Rear closure for the barrel of a robot's spring balancer, 1,500 a year.

The barrel ends in a flat flange, 386 mm across, with a 333 mm bore and twelve M10 threads on a 360 mm circle. Take that flange face as datum. At the end of its stroke the piston, 322 mm across, comes 1 mm past the face. The rod's end and nut, within 42 mm diameter on the centre line, come 15 mm past it.

In normal running the springs do not load this part. For fitting and service, though, a screw through it must push the rod forward on the centre line and hold 19.5 kN. Before the robot runs, the screw comes out and an M24 x 1.5 taper plug, 12 mm long, takes its place. Air must pass in and out as the piston moves. The balancer stands in a dusty hall.

The service screw sets the strength and the piston sets the inside shape. A round dish in ductile iron, sand cast, gives both with little machining: the joint face, the screw seats and the holes.

Inside, a 7 mm recess clears the piston by 6 mm, and a 20 mm deep pocket in the middle clears the rod's end by 5 mm. Outside, the centre rises to a boss, which leaves 22 mm of metal for an M24 x 1.5 thread for the jack screw.

The web between boss and rim is 11 mm thick. Taken as freely held at the screws, it sees 19,500 / (2π x 92) x 88 = 3.0 kN mm per mm, or about 150 MPa. That is acceptable for a load applied only in service. Twelve screws share the force at 1.6 kN each.

While the jack screw holds the rod, those twelve screws hold back springs that are still squeezed by about 325 mm. Whoever undoes them then is struck by the cover, and a plain cover would tell nothing of the load. So the flat web outside says in raised cast letters: "SPRINGS UNDER LOAD", and below it "DO NOT UNDO SCREWS". The letters are 12 mm high and stand 1.5 mm proud, between the boss and the screw heads. They need no further part and can't come off. On the pattern their sides get a taper, which the program leaves out. The cover is fitted with the letters above the boss, where they read upright. They only warn: the screws can still be undone.

Two 9 mm holes let the barrel breathe, and also hold the casting down for machining. They have no filter, so some dust can enter.

CAD program (build123d, mm):

```python
"""Balancer cover."""

import math
from functools import cache
from typing import NamedTuple
from build123d import *

class Side(NamedTuple):
    """A flat face: its plane, and the sense of the plane's normal that points out of the metal."""
    plane: Plane
    sense: int = 1

    @property
    def out(self):
        return self.plane.z_dir * self.sense

    def up(self, height):
        return Side(self.plane.offset(height * self.sense), self.sense)

    def flipped(self):
        return Side(self.plane, -self.sense)

    def at(self, u=0, v=0, turn=0):
        across = self.plane.x_dir * cos(turn) + self.plane.y_dir * sin(turn)
        return Location(Plane(self.plane.from_local_coords((u, v, 0)), across, self.out))


class Pad(NamedTuple):
    """A milled face: all within the outline, or a band of that width along it."""
    name: str
    side: Side
    outline: list
    width: float = 0
    islands: tuple = ()  # outlines of bosses that stand above a rim


class Seat(NamedTuple):
    """Stepped bores, each step (diameter, depth); the step numbered fit is a close fit with a lead-in."""
    name: str
    side: Side
    points: list
    steps: list
    fit: int | None = 0
    above: float = 6


class Holes(NamedTuple):
    """Holes that are drilled, tapped or reamed."""
    name: str
    side: Side
    points: list
    d: float
    depth: float
    kind: str = "drill"
    through: bool = False
    fine: float = 0
    past: float = 2  # pitches that the drill goes past the tap in a blind hole


class Slot(NamedTuple):
    """A slot with round ends between two points; a fit has finished flanks."""
    name: str
    side: Side
    points: list
    width: float
    depth: float
    fit: bool = False


def sin(angle):
    return math.sin(math.radians(angle))


def cos(angle):
    return math.cos(math.radians(angle))


def side(name, level):
    """The face at that level which looks along +X, -Y and so on; its u and v are the other two of x, y, z."""
    plane, normal = {"X": (Plane.YZ, 1), "Y": (Plane.XZ, -1), "Z": (Plane.XY, 1)}[name[1]]
    return Side(plane.offset(level * normal), normal if name[0] == "+" else -normal)


def polar(radius, angle, centre=(0, 0)):
    return centre[0] + radius * cos(angle), centre[1] + radius * sin(angle)


def ring(circle, count, start=0, centre=(0, 0)):
    return [polar(circle / 2, start + 360 * k / count, centre) for k in range(count)]


def corners(points, radius=0):
    """The outline of a polygon, given anticlockwise, with rounded corners; a third number is that corner's own radius."""
    circles = []
    for before, here, after in zip(points[-1:] + points, points, points[1:] + points[:1]):
        a, b = ((Vector(*p[:2]) - Vector(*here[:2])).normalized() for p in (before, after))
        r = here[2] if len(here) > 2 else radius
        centre = Vector(*here[:2]) + (a + b) * (r / abs(a.cross(b).Z)) if r else Vector(*here[:2])
        circles.append((centre.X, centre.Y, math.copysign(r, b.cross(a).Z)))
    return circles


def arcs(outline, inset=0):
    """For each circle of an outline: its centre, its radius, and the angle where the belt meets it and how far it wraps."""
    if len(outline) == 1:
        return [(outline[0][:2], outline[0][2] - inset, 0, 360)]
    normals = [math.degrees(math.atan2(b[1] - a[1], b[0] - a[0]) - math.acos((a[2] - b[2]) / math.dist(a[:2], b[:2]))) for a, b in zip(outline, outline[1:] + outline[:1])]
    return [(c[:2], c[2] - inset, meets, (leaves - meets) % 360 - 360 * (c[2] < 0)) for c, meets, leaves in zip(outline, normals[-1:] + normals, normals)]


def belt(outline, inset=0):
    if len(outline) == 1:
        return Wire.make_circle(outline[0][2] - inset, Plane((*outline[0][:2], 0)))
    runs = [[polar(r, start + wrap * f, centre) for f in (0, 0.5, 1)] for centre, r, start, wrap in arcs(outline, inset)]
    edges = []
    for run, following in zip(runs, runs[1:] + runs[:1]):
        if math.dist(run[0], run[2]) > 1e-6:
            edges.append(Edge.make_three_point_arc(*run))
        edges.append(Edge.make_line(run[2], following[0]))
    return Wire(edges)


CENTRE = (0, 0)
STOCK = 4
LEAD_IN = 0.8
PITCH = {3: 0.5, 4: 0.7, 5: 0.8, 6: 1, 8: 1.25, 10: 1.5, 12: 1.75, 16: 2, 24: 3}
CLEAR = {3: 3.4, 4: 4.5, 5: 5.5, 6: 6.6, 8: 9, 10: 11, 12: 13.5, 16: 17.5, 24: 26}
FINE, TOOLING_HOLE = 1.5, 9  # tooling holes hold the castings down on the table
FLAT = side("+Z", 0)
BARREL_SCREWS = ring(360, 12, 15)
VENTS = ring(140, 2)
BALANCER_COVER_T = 16
JACK_THREAD, JACK_BOSS = 24, 42  # a jack screw in the cover bears on the rod's end and takes the springs' force
WARNING = ((125, "SPRINGS UNDER LOAD"), (107, "DO NOT UNDO SCREWS"))  # each line's height above the centre
LETTER, STROKE, LETTER_RISE = (3.5, 5, 11), 2, 1.5  # half the width and height between the strokes' middles, and the pitch
# Each letter's strokes run between the keys of a number pad, with 1 at the lower left and 9 at the upper right
LETTERS = {" ": "", "A": "1793 46", "C": "9713", "D": "178621", "E": "9713 46", "G": "971365", "I": "82", "L": "713", "N": "1739",
           "O": "17931", "P": "17964", "R": "17964 53", "S": "974631", "T": "79 82", "U": "7139", "W": "71539"}


def prism(face, outline, height, inset=0, mode=Mode.ADD):
    extrude(face.plane * Face(belt(outline, inset)), amount=height, dir=face.out, mode=mode)


def spun(profile, places=(Location(),), mode=Mode.ADD):
    """A profile revolved about the z axis of each place."""
    if sum(a[0] * b[1] - a[1] * b[0] for a, b in zip(profile, profile[1:] + profile[:1])) < 0:
        profile = profile[::-1]
    with BuildPart(mode=Mode.PRIVATE) as body:
        revolve(Plane.XZ * Face(belt(corners(profile))), Axis.Z)
    add([place * body.part.solid() for place in places], mode=mode)


def lettering(face, lines, height):
    """Lines of raised letters, which read upright when the face's y points down, as on the barrel."""
    strokes, (wide, high, pitch) = [], LETTER
    for v, text in lines:
        for k, letter in enumerate(text):
            u = (k - (len(text) - 1) / 2) * pitch
            for keys in LETTERS[letter].split():
                path = [(-u - ((int(key) - 1) % 3 - 1) * wide, -v - ((int(key) - 1) // 3 - 1) * high, STROKE / 2) for key in keys]
                strokes += [Face(belt([a, b])) for a, b in zip(path, path[1:])]
    with BuildSketch(Plane.XY, mode=Mode.PRIVATE) as letters:
        add(strokes)
    extrude([face.plane * letter for letter in letters.sketch.faces()], amount=height, dir=face.out)


def machine(*cuts):
    """Cuts faces, slots, seats and holes into the part that is being built."""
    for cut in cuts:
        if isinstance(cut, Pad):
            swept = Face(belt(cut.outline, -1), [belt(island) for island in cut.islands])
            extrude(cut.side.plane * swept, amount=STOCK + 1, dir=cut.side.out, mode=Mode.SUBTRACT)
            continue
        if isinstance(cut, Slot):
            prism(cut.side.flipped(), [(*p, cut.width / 2) for p in cut.points], cut.depth, mode=Mode.SUBTRACT)
            continue
        if isinstance(cut, Seat):
            profile, top = [(0, cut.above)], cut.above
            for k, (d, depth) in enumerate(cut.steps):
                mouth = min(top, 0)
                lead = [(d / 2 + LEAD_IN, top)] * (top > 0) + [(d / 2 + LEAD_IN, mouth), (d / 2, mouth - LEAD_IN)]
                profile += (lead if k == cut.fit else [(d / 2, top)]) + [(d / 2, -depth)]
                top = -depth
        else:
            profile, top = [(0, 1), (cut.d / 2, 1), (cut.d / 2, -cut.depth - cut.through)], -cut.depth - cut.through
            if cut.kind == "tap" and not cut.through:
                pitch = cut.fine or PITCH[cut.d]
                top -= cut.past * pitch
                profile += [((cut.d - pitch) / 2, -cut.depth), ((cut.d - pitch) / 2, top)]
        spun(profile + [(0, top)], [cut.side.at(*p) for p in cut.points], Mode.SUBTRACT)


@cache
def balancer_cover_casting():
    top = BALANCER_COVER_T + 2  # the flat web outside, which carries the warning
    with BuildPart() as cover:
        spun([(0, 20), (50, 20, 6), (58, 7, 6), (165, 7, 2), (168, -STOCK), (193, -STOCK), (192, top, 5), (92, top, 8), (84, 32, 6), (42, 32, 4), (38, JACK_BOSS, 3), (0, JACK_BOSS)])
        lettering(FLAT.up(top - 1), WARNING, 1 + LETTER_RISE)  # rooted 1 deep in the web
    return cover.part


BALANCER_COVER_CUTS = [Seat("joint face", FLAT.flipped(), [CENTRE], [(398, 0)], None),
                       Seat("screw seats", FLAT.up(BALANCER_COVER_T), BARREL_SCREWS, [(18, 0)], None),
                       Holes("tooling holes", FLAT.up(32), VENTS, TOOLING_HOLE, 26, through=True),
                       Holes("jack thread", FLAT.up(JACK_BOSS), [CENTRE], JACK_THREAD, JACK_BOSS - 20, "tap", True, FINE),
                       Holes("screws", FLAT.up(BALANCER_COVER_T), BARREL_SCREWS, CLEAR[10], BALANCER_COVER_T, through=True)]

with BuildPart() as cover:
    add(balancer_cover_casting())
    machine(*BALANCER_COVER_CUTS)

result = cover.part
```
